On a gantry robot, a horizontal arm slides under the lower end of an upright ram. This part joins them.

From the ram's axis (x across, y forward):

- Ram: tube, 300 mm in x, 200 in y, open below; its cable must be reachable by hand.
- Arm: hangs on four guide blocks at x ±100, y -163 and +162, each with M8 threads at 57 (x) by 45 (y) mm, screwed from above.
- Arm drive: upright servo gearbox on top at y +242, pilot 70 mm, M8 screws at ±55 in x, ±29 in y. Its motor reaches y +482.
- Balance cylinder: rod with an M16 thread 20 mm long, at x +225, y 0.
- Arm's stop: a 60 mm wide tab below, at x +202, y +142.
- Load, arm out: 14.4 kN down on the front blocks, 12 kN up on the rear ones.
- 20 a year.

Everything here meets in one plane, so a single 20 mm plate of S235 does the job, laser-cut, drilled, tapped and welded to the ram.

The blocks lie in front of and behind the tube, so all sixteen screws can be reached from above. The price is a short overhang. The front pair pulls 62 mm beyond the tube's wall: 14.4 kN x 62 mm = 890 Nm, which on 300 x 20 mm is 45 MPa. At 10 mm thickness it would be 180.

On one side the outline widens to x 260, to carry the cylinder's rod and the stop tab. The rod screws into an M16 hole, and 20 mm of plate uses its whole thread. To the front the plate narrows to 220 mm and runs on under the motor to y +652.

Inside the tube I cut a 260 x 160 mm hand hole for the cable. The gearbox sits in a 70.4 mm bore with four tapped holes.

The model, in build123d:

```python
"""Ram foot. Here y counts from the middle of the gantry's beam, so the ram's axis stands at x 0, y 358; z = 0 is the plate's top, where the ram ends."""

from collections import namedtuple
from build123d import *

X, Y, Z = Vector(1, 0, 0), Vector(0, 1, 0), Vector(0, 0, 1)
CUT = Mode.SUBTRACT
Screws = namedtuple("Screws", "d length way seats")  # seats: where the heads bear; way: where the shanks point


def frame(origin, x, z):
    """A place, from its origin and the ways that its own X and Z point."""
    return Location(Plane(origin, x, z))


def point(place, p):
    return (place * Pos(*p)).position


def heading(place, way):
    return point(place, way) - place.position


def grid(us, vs, z):
    return [(u, v, z) for u in us for v in vs]


def spaced(first, last, count):
    return [first + (last - first) * k / (count - 1) for k in range(count)]


def carried(screws, *places):
    """The same screws at each of several places that face one way."""
    return Screws(screws.d, screws.length, heading(places[0], screws.way), [point(place, seat) for place in places for seat in screws.seats])


CAP_SCREW = {6: (10, 5, 6.6, 1), 8: (13, 6, 9, 1.25), 10: (16, 8, 11, 1.5), 12: (18, 10, 13.5, 1.75), 14: (21, 12, 16, 2), 16: (24, 14, 17.5, 2)}  # ISO 4762: head, key, clearance, pitch
PLATE = 20  # base plates, flanges and carriage plates
EDGE_BREAK, HAND_OPENING = 0.4, 100  # ground on large plates, round openings that take a hand, and on the free ends of sections; small pieces are tumbled
BED = 5
Guide = namedtuple("Guide", "width height screw length seat top block_w block_l across along block_screw block_length pitch")
G25 = Guide(23, 22, 6, 25, BED + 13, BED + 36, 70, 84, 57, 45, 8, 30, 120)
G30 = Guide(28, 26, 8, 30, BED + 14, BED + 42, 90, 98, 72, 52, 10, 35, 160)
Motor = namedtuple("Motor", "box height motor length shaft pilot screw lengthwise", defaults=[False])  # lengthwise: the flange lies along the motor, not across it
SERVO_S = Motor(90, 104, 80, 170, 22, 70, 8)
AC_L = Motor(300, 320, 300, 700, 60, 130, 16)
MOTOR_FLANGE, MOTOR_SCREW_L = 16, 35
BEAM = (300, 400, 10)
APRON_Y = BEAM[0] / 2 + G30.top
RAM, RAM_FACE = (300, 200, 6), APRON_Y + PLATE + G25.top
RAM_Y = RAM_FACE + RAM[1] / 2
RAIL_GAUGE = (-100, 100)
CYLINDER_X = 225
RAM_FOOT_Y = (150, 1010)
WING_Y = (630, 740)
ARM_TOP = -PLATE - G25.top
ARM_BLOCKS = [frame((x, y, ARM_TOP), Y, Z) for x in RAIL_GAUGE for y in (195, 520)]
Y_SEAT = frame((0, 600, 0), Y, Z)


def rect(u0, u1, v0, v1, radius=0):
    with BuildSketch() as sketch:
        with Locations(((u0 + u1) / 2, (v0 + v1) / 2)):
            if radius:
                RectangleRounded(abs(u1 - u0), abs(v1 - v0), radius)
            else:
                Rectangle(abs(u1 - u0), abs(v1 - v0))
    return sketch.sketch


def pad(width, height, at=(0, 0), radius=0):
    return rect(at[0] - width / 2, at[0] + width / 2, at[1] - height / 2, at[1] + height / 2, radius)


def outline(*corners):
    with BuildSketch() as sketch:
        with BuildLine():
            Polyline(*corners, close=True)
        make_face()
    return sketch.sketch


def prism(section, axis, start, end, mode=Mode.ADD):
    """Extrudes a section from start to end. It is drawn in (y, z) for X, in (x, z) for Y and in (x, y) for Z."""
    start, end = sorted((start, end))
    plane = Plane.YZ.offset(start) if axis is X else Plane.XZ.offset(-start) if axis is Y else Plane.XY.offset(start)
    extrude(section.moved(Location(plane)), amount=end - start, dir=axis, mode=mode)


def drill(d, depth, way, mouths):
    with Locations(*[Location(Plane(mouth, z_dir=way)) for mouth in mouths]):
        Cylinder(d / 2, depth, align=(Align.CENTER, Align.CENTER, Align.MIN), mode=CUT)


def clear(screws):
    """Clearance holes for these screws."""
    drill(CAP_SCREW[screws.d][2], screws.length, screws.way, screws.seats)


def tap(screws, beyond=12):
    """Tapped holes for these screws, which run on past their tips."""
    drill(screws.d, screws.length + beyond, screws.way, screws.seats)


def break_edges(plate, least=HAND_OPENING):
    """Chamfers a plate's cut edges on both faces."""
    faces = plate.faces().sort_by(SortBy.AREA)[-2:]
    chamfer([edge for face in faces for rim in face.wires() if round(max(rim.bounding_box().size)) >= least for edge in rim.edges()], EDGE_BREAK)


def block_screws(guide, grip=PLATE, length=None):
    return Screws(guide.block_screw, length or guide.block_length, -Z, grid((-guide.along / 2, guide.along / 2), (-guide.across / 2, guide.across / 2), guide.top + grip))


def motor_screws(motor):
    x, y = motor.box / 2 - 2 * motor.screw, max(motor.box, motor.motor) / 2 + motor.screw + 2
    if motor.lengthwise:
        x, y = y, x
    return Screws(motor.screw, MOTOR_SCREW_L, -Z, grid(spaced(-x, x, 4 if motor is AC_L else 2), (-y, y), MOTOR_FLANGE))


def motor_seat(motor, place, play=0.4):
    """The pilot bore and the tapped holes for a gearmotor."""
    drill(motor.pilot + play, PLATE, heading(place, -Z), [place.position])
    tap(carried(motor_screws(motor), place))


half, wing, (rear, front) = RAM[0] / 2, CYLINDER_X + 35, RAM_FOOT_Y
with BuildPart() as foot:
    prism(outline((-half, rear), (half, rear), (wing, RAM_Y - 50), (wing, WING_Y[0]), (half, WING_Y[1]), (half - 40, front), (40 - half, front), (-half, WING_Y[1])), Z, -PLATE, 0)
    clear(carried(block_screws(G25), *ARM_BLOCKS))
    motor_seat(SERVO_S, Y_SEAT)
    prism(pad(RAM[0] - 40, RAM[1] - 40, (0, RAM_Y), 20), Z, -PLATE, 0, CUT)  # hand hole for the cable
    drill(16, PLATE, -Z, [(CYLINDER_X, RAM_Y, 0)])
    break_edges(foot)

result = foot.part
```
